Behind the glass of a hardness tester's dial, the fixed middle of the face must show where a small turn-counting pointer stands when the preliminary force is reached. It is glued to the flat, upright front of the dial case, inside a scale ring of 36 mm bore that the user turns; a 2 mm collet passes through at the centre, and the counter's collet, with a 2.4 mm flange starting 0.3 mm above the case, sits 12 mm below the centre. The counter reaches 5 mm from its own axis, with its back 0.8 mm above the case, points straight down at rest, and turns 154.3° anticlockwise to the set point; 1,000 faces are needed a year, indoors and unloaded.

The face has to be thin, flat and readable. The counter's back is only 0.8 mm above the case, so 0.5 mm aluminium sheet leaves 0.3 mm under the pointer. It is laser-cut and painted.

At 35 mm across it stands 0.5 mm clear of the ring all round, so the scale turns without dragging on it.

Both holes are 2.8 mm. The lower one needs this, because the counter's flange dips 0.2 mm into the sheet and must turn with 0.2 mm round it.

The mark is a line 2.5 mm long and 0.3 mm wide, engraved 0.3 mm deep and filled after painting. It starts 5 mm from the counter's axis, just where the pointer's tip ends, and lies 154.3° anticlockwise from straight down.

The model, in OpenSCAD:

```openscad
// Centre face. The fixed middle of the dial; its mark is where the counter stands at the preliminary force.

$fn = 180;

FLOAT = 0.2;
BREAK = 0.5;
PRELOAD_LIFT = 0.6;
TURN_LIFT = 0.2;  // of the spindle, for one turn of the pointer: a hundred points of 0.002, ISO 6508
DIAL_MODULE = 0.3;
LEAVES = 10;
COUNTER_TEETH = 70;
SCALE_BORE = 36;
CENTRE_T = 0.5;
TICK_L = [2.5, 4, 5.5];
TICK_W = 0.3;
TICK_DEPTH = 0.3;
COUNTER = [5, 2, 1.4];
COLLET_FLANGE = [2.4, 0.5];
COUNTER_DROP = DIAL_MODULE * (COUNTER_TEETH + LEAVES) / 2;
SET_MARK_ANGLE = 360 * PRELOAD_LIFT / TURN_LIFT * LEAVES / COUNTER_TEETH - 90;
eps = 0.01;

module blank() {
    linear_extrude(CENTRE_T)
        difference() {
            circle(SCALE_BORE / 2 - BREAK);
            for (y = [0, -COUNTER_DROP])
                translate([0, y])
                    circle(COLLET_FLANGE[0] / 2 + FLOAT);
        }
}

module set_mark() {
    translate([0, -COUNTER_DROP, CENTRE_T - TICK_DEPTH])
        rotate([0, 0, SET_MARK_ANGLE])
            translate([COUNTER[0], -TICK_W / 2, 0])
                cube([TICK_L[0], TICK_W, TICK_DEPTH + eps]);
}

difference() {
    blank();
    set_mark();
}
```
